Just above the knee, a leg exoskeleton holds the thigh with a strap in front. The strap needs a stiff carrier that reaches from the frame's outer bar round the back of the thigh to its inner side.

- The bar is 25 mm wide and 12 mm thick. Its inner face has four M5 threads, 7 mm either side of its centre line and 15 mm above and below the middle. A 4 mm clamping plate lies under the screws' heads.
- The thigh in trousers is 120 mm wide, and its back lies 57 mm behind the bar's centre line. 5 mm of foam goes between.
- The strap is 38 mm wide. It is fixed near the bar by two 4 mm rivets, 20 mm apart, and is drawn tight at the other end.
- The strap pulls with 280 N at each step and 550 N in a stumble, half on each end.
- 20 a year, no press tools, low mass.

The far end of the strap decides the strength. Its 140 N per step act some 138 mm from the bar and bend the root with 19 N m. I use 5 mm sheet of 7075-T6 and flare it from 48 mm to 60 mm at the root: 19,300 / (60 x 5²/6) = 77 MPa, and about 150 MPa in a stumble. The flare tapers off over the first bend.

The blank is laser-cut and then rolled, which needs no die. All bends turn the same way: 40 mm inner radius at the corners and 76 mm at the back, with flats of 41 mm at both ends. That leaves 131 mm inside, for thigh and foam.

Two windows save mass in the inner half, where bending is least. The one at the back is only 22 mm high, because the strap's far end pulls through it: 26 mm of metal remain, with about 91 MPa per step. A slot of 5 x 40 mm turns the strap back.

The model, in CadQuery:

```python
"""Lower thigh band."""

import math
import cadquery as cq


def polar(start, length, angle):
    return (start[0] + length * math.cos(math.radians(angle)), start[1] + length * math.sin(math.radians(angle)))


CLEAR = {3: 3.4, 4: 4.5, 5: 5.5, 6: 6.6}
BAND_T, BAND_H, BAND_FRONT, BAND_STEP, BAND_CORNER = 5, 48, 29, 3, 5
BAND_WINDOW, WIDE_WINDOW, BAND_BRIDGE = 22, 30, 3  # two windows lighten the inner half, where the bending is least
ROOT_FLARE, ROOT_FLAT, ROOT_SCREWS = 12, 41, (7, 15)
RIVET_AT, RIVET_APART, RIVET_HOLE, BAND_SLOT_AT, BAND_SLOT_W, BAND_SLOT_L = 7, 10, 4.2, 8, 5, 40
CORNER_R, REAR_R = 40, 76


def strip(steps, t, start=(0, 0), heading=0):
    """The edge of a bent strip, t thick to the left. A step is a straight length or (inner radius, angle to the left)."""
    here = start
    edge = cq.Workplane("XY").moveTo(*start)
    inside = []
    for step in steps:
        if isinstance(step, tuple):
            r, angle = step
            centre = polar(here, r + t, heading + 90)
            outer, inner = [
                [polar(centre, side, heading - 90 + angle * f) for f in (0, 0.5, 1)] for side in (r + t, r)
            ]
            edge = edge.threePointArc(outer[1], outer[2])
            heading += angle
            here = outer[2]
        else:
            end = polar(here, step, heading)
            inner = [polar(here, t, heading + 90), polar(end, t, heading + 90)]
            edge = edge.lineTo(*end)
            here = end
        inside.append(inner)
    edge = edge.lineTo(*inside[-1][-1])
    for inner in reversed(inside):
        if len(inner) == 3:
            edge = edge.threePointArc(inner[1], inner[0])
        else:
            edge = edge.lineTo(*inner[0])
    return edge.close()


def band_width():
    corner, rear = CORNER_R + BAND_T, REAR_R + BAND_T
    turn = math.radians(50)
    return 2 * (corner * (1 - math.cos(turn)) + BAND_STEP * math.sin(turn) + rear * math.cos(turn))


def band_windows():
    """Centre, mean radius, end angles and height of the windows in the band's back and in its inner corner."""
    corner, rear = CORNER_R + BAND_T / 2, REAR_R + BAND_T / 2
    inner = (ROOT_FLAT - BAND_FRONT, band_width() - corner - BAND_T / 2)
    back = polar(polar(inner, corner - rear, 40), BAND_STEP, -50)
    high = BAND_WINDOW  # a strap with a pad pulls on the band's far end
    return [
        (back, rear, 0, 40 - math.degrees((high / 2 + BAND_BRIDGE) / rear), high),
        (inner, corner, 40 + math.degrees((WIDE_WINDOW / 2 + BAND_BRIDGE) / corner), 90, WIDE_WINDOW),
    ]


def window_end(r, high, rolled):
    """A round hole along X through a band of this mean radius; rolling spreads it outside."""
    near, far = [
        distance * math.tan(high / 2 / r) if rolled else high / 2 for distance in (r - BAND_T * 2 + BAND_T, r + BAND_T)
    ]
    return (
        cq.Workplane("YZ")
        .workplane(offset=r - BAND_T)
        .ellipse(near, high / 2 + 0.05)
        .workplane(offset=2 * BAND_T)
        .ellipse(far, high / 2 + 0.05)
        .loft(ruled=True)
    )


def cuff_strip(steps, t, start, height, flare):
    """A strip round the back of the leg, with round corners; a flared root tapers off over the first bend."""
    flat, (corner, angle) = steps[:2]
    middle = cq.Plane(
        origin=(start[0] + flat, start[1] + t / 2, 0),
        xDir=(*polar((0, 0), 1, angle / 2), 0),
        normal=(*polar((0, 0), 1, angle / 2 - 90), 0),
    )
    chord, root = (2 * corner + t) * math.sin(math.radians(angle / 2)), (height + flare) / 2
    body = strip(steps[:2], t, start).extrude(root, both=True)
    for side in (-1, 1):
        wedge = [(-chord, root + flare / 2), (2 * chord, root - flare), (2 * chord, root + flare / 2)]
        body = body.cut(
            cq.Workplane(middle).polyline([(x, side * z) for x, z in wedge]).close().extrude(chord, both=True)
        )
    body = body.union(strip(steps, t, start).extrude(height / 2, both=True))
    return body.edges("|Y").edges("<X").fillet(BAND_CORNER)


band_steps = [ROOT_FLAT, (CORNER_R, 50), BAND_STEP, (REAR_R, 80), BAND_STEP, (CORNER_R, 50), ROOT_FLAT]
across, up = ROOT_SCREWS
cuff_holes = [(a * across, b * up) for a in (-1, 1) for b in (-1, 1)]
CUFF_RIVETS = [(RIVET_AT - BAND_FRONT, side * RIVET_APART) for side in (-1, 1)]

part = cuff_strip(band_steps, BAND_T, (-BAND_FRONT, 0), BAND_H, ROOT_FLARE)
part = part.cut(cq.Workplane("XZ").pushPoints(cuff_holes).circle(CLEAR[5] / 2).extrude(-2 * BAND_T))
part = part.cut(cq.Workplane("XZ").pushPoints(CUFF_RIVETS).circle(RIVET_HOLE / 2).extrude(-2 * BAND_T))

# the strap turns back here
part = part.cut(
    cq.Workplane("XY")
    .box(BAND_SLOT_W, 4 * BAND_T, BAND_SLOT_L)
    .edges("|Y")
    .fillet(1)
    .translate((BAND_SLOT_AT - BAND_FRONT, band_width(), 0))
)

for centre, r, start, end, high in band_windows():
    window = cq.Workplane("XY").cylinder(high, r + BAND_T, angle=end - start)
    part = part.cut(window.rotate((0, 0, 0), (0, 0, 1), start).translate((*centre, 0)))
    for angle in (start, end):
        hole = window_end(r, high, rolled=angle < 90)
        part = part.cut(hole.rotate((0, 0, 0), (0, 0, 1), angle).translate((*centre, 0)))

result = part
```
